Design the turning member that opens and shuts a small valve for acids and pure water at 3 bar and 50 °C. It works dry in a PFA barrel 11.4 mm tall, 13.1 mm across its ends, bored 8 H7 with 0.4 mm edge chamfers, and must seal there without other seals; two opposed 2.4 mm ports open into the bore at mid-height. A 6.09 mm round handle bar crosses it 16.6 mm above the port axis and must lie along the flow when the valve is open. Below the barrel, a closed PTFE ring, 1.9 mm thick with a 7.2 mm bore, snaps on to hold it against a 40 N pull, with 0.1 mm of end play. A stuck valve sees 0.6 N·m, the whole part may be 40 mm long, and 5,000 are needed a year.

Sealing dry against PFA in acid calls for PTFE, turned from rod because it can't be injection moulded. The shank is 8.10 +0.03/0 mm, at least 0.085 mm tight in the bore, and finished to Ra 0.8 µm. At 0.6 N·m its root sees about 10 MPa equivalent stress, where PTFE begins to yield at room temperature. At 50 °C it yields at about 7 MPa, which the root reaches at 0.4 N·m, so a hot plug doesn't bear the stuck load: it must be left to cool to room temperature, then freed gently.

A 12.7 mm head rests on the barrel and sets the height of the 2.4 mm flow hole. The hole's mouths are countersunk so that their rims don't score the bore. The bar's hole is 6 H7, a press fit, and parallel to the flow hole.

Below the shank, a 7.6 mm tail passes freely through the bore. Its 15° cone leads the ring into a 7.2 mm groove, 2 mm wide, with a square flank. A 5.6 mm hollow, 3.5 mm deep, lets the tail give as the ring passes.

The part in CadQuery (millimetres):

```python
"""Plug."""

from math import radians, tan
import cadquery as cq

HEIGHT = 33.3
AXIS_Z = 9.7  # flow axis above the plug's tail
EDGE = 0.3
ORIFICE_D = 2.4
BARREL_H = 11.4
BORE_D = 8  # fine-bored H7
HEAD_D = 12.7
SEAL_GRIP = 0.1
SHOULDER_R = 0.4  # root of the shank, cleared by the bore's chamfer
MOUTH_D = 3.1  # countersunk, so that the flow hole's rims don't score the bore
TAIL_D, TAIL_H = 7.6, 2
LEAD_L, LEAD_ANGLE = 0.8, 15  # the tail's cone leads the ring on; the shank has one as long
GROOVE_D = 7.2  # also the ring's bore
HOLLOW_D, HOLLOW_L = 5.6, 3.5  # the hollow tail gives as the ring passes and shares its strain
BAR_Z = 26.3
BAR_HOLE_D = 6


def rise(length, angle):
    return length * tan(radians(angle))


SHANK_D = BORE_D + SEAL_GRIP
SHANK_Z, SHOULDER_Z = AXIS_Z - BARREL_H / 2, AXIS_Z + BARREL_H / 2
LEAD_D = TAIL_D - 2 * rise(LEAD_L, LEAD_ANGLE)

plug = (
    cq.Workplane("XZ")
    .moveTo(0, 0)
    .lineTo(LEAD_D / 2, 0)
    .lineTo(TAIL_D / 2, LEAD_L)
    .lineTo(TAIL_D / 2, TAIL_H)
    .lineTo(GROOVE_D / 2, TAIL_H)
    .lineTo(GROOVE_D / 2, SHANK_Z)
    .lineTo(TAIL_D / 2, SHANK_Z)
    .lineTo(SHANK_D / 2, SHANK_Z + LEAD_L)
    .lineTo(SHANK_D / 2, SHOULDER_Z - SHOULDER_R)
    .tangentArcPoint((SHOULDER_R, SHOULDER_R))
    .lineTo(HEAD_D / 2, SHOULDER_Z)
    .lineTo(HEAD_D / 2, HEIGHT)
    .lineTo(0, HEIGHT)
    .close()
    .revolve(360, (0, 0), (0, 1))
    .faces("<Z or >Z")
    .edges()
    .fillet(EDGE)
)
plug = plug.cut(cq.Workplane("XY").circle(HOLLOW_D / 2).extrude(HOLLOW_L))

# The flow hole lies parallel to the bar, so the bar shows whether the valve is open.
for side in (-1, 1):
    mouth = cq.Plane(origin=(side * SHANK_D / 2, 0, AXIS_Z), normal=(side, 0, 0))
    plug = (
        plug.copyWorkplane(cq.Workplane(mouth))
        .pushPoints([(0, 0)])
        .cskHole(ORIFICE_D, MOUTH_D, 90)
    )
plug = plug.cut(
    cq.Workplane("YZ", origin=(0, 0, BAR_Z)).circle(BAR_HOLE_D / 2).extrude(HEAD_D, both=True)
)

result = plug
```
